Two lithium cells in a robot's base keep its position memory alive. They are changed every few years by a technician with one hex key, often in a narrow cell. Design the lid that closes their compartment.

Looking at the side of the base, from the middle of the lid's seat:
- The seat is flat and sunk, 68 × 122 mm, upright, with 7 mm corners.
- Four M3 threads stand at (±28, ±55).
- The opening behind it is 44 × 102 mm, its middle 2 mm toward the base's rear.
- The cell holder is 34 × 76 mm with a 3 mm base. It has two M3 clearance holes 68 mm apart, one above the other, and weighs 54 g with its cells.
- The holder must come out with the cells, and its lead is 90 mm long.
- Dry hall; the outside matches a white painted casting.

If the holder stayed in the base, the technician would be working through a 44 mm opening. I fix it to the inside of the lid instead, so four screws bring out lid, holder and cells together, on their lead.

A flat plate is all that takes. It is laser-cut from 5052 aluminium and painted white, 66 × 120 mm with 6 mm corners, which leaves 1 mm all round in the seat.

The thickness is 3 mm because the holder's two M3 threads are cut straight into the plate: that gives six turns, ample for 54 g. An M3 × 6 screw goes through the holder's 3 mm base and ends flush with the outside. The threads sit 2 mm toward the rear, so the holder is centred in the width of the opening with 5 mm to spare on each side. Threads are masked when the plate is painted. Four 3.4 mm holes take the lid's own screws.

The model, in CadQuery:

```python
"""Battery lid, drawn where it sits on the base: x forward, y out of the seat, z up. The middle of the seat is at (-109, 58, 86)."""

import cadquery as cq

CLEAR = {2: 2.4, 2.5: 2.9, 3: 3.4, 4: 4.5, 5: 5.5, 6: 6.6}

BOX_HALF = 58
BATTERY_LID, LID_THICK = (-142, -76, 26, 146), 3
BATTERY_AT, BATTERY_SCREWS = (-111, 88), 68

x0, x1, z0, z1 = BATTERY_LID
length, height = x1 - x0, z1 - z0
middle = ((x0 + x1) / 2, (z0 + z1) / 2)
edge = 5
holder = (BATTERY_AT[0] - middle[0], BATTERY_AT[1] - middle[1])

result = (
    cq.Workplane("XZ", origin=(middle[0], BOX_HALF, middle[1]))
    .rect(length, height)
    .extrude(-LID_THICK)
    .edges("|Y")
    .fillet(6)
    # screw holes
    .rarray(length - 2 * edge, height - 2 * edge, 2, 2)
    .hole(CLEAR[3])
    # holder screws
    .pushPoints([(holder[0], holder[1] + s * BATTERY_SCREWS / 2) for s in (1, -1)])
    .hole(3)
)
```
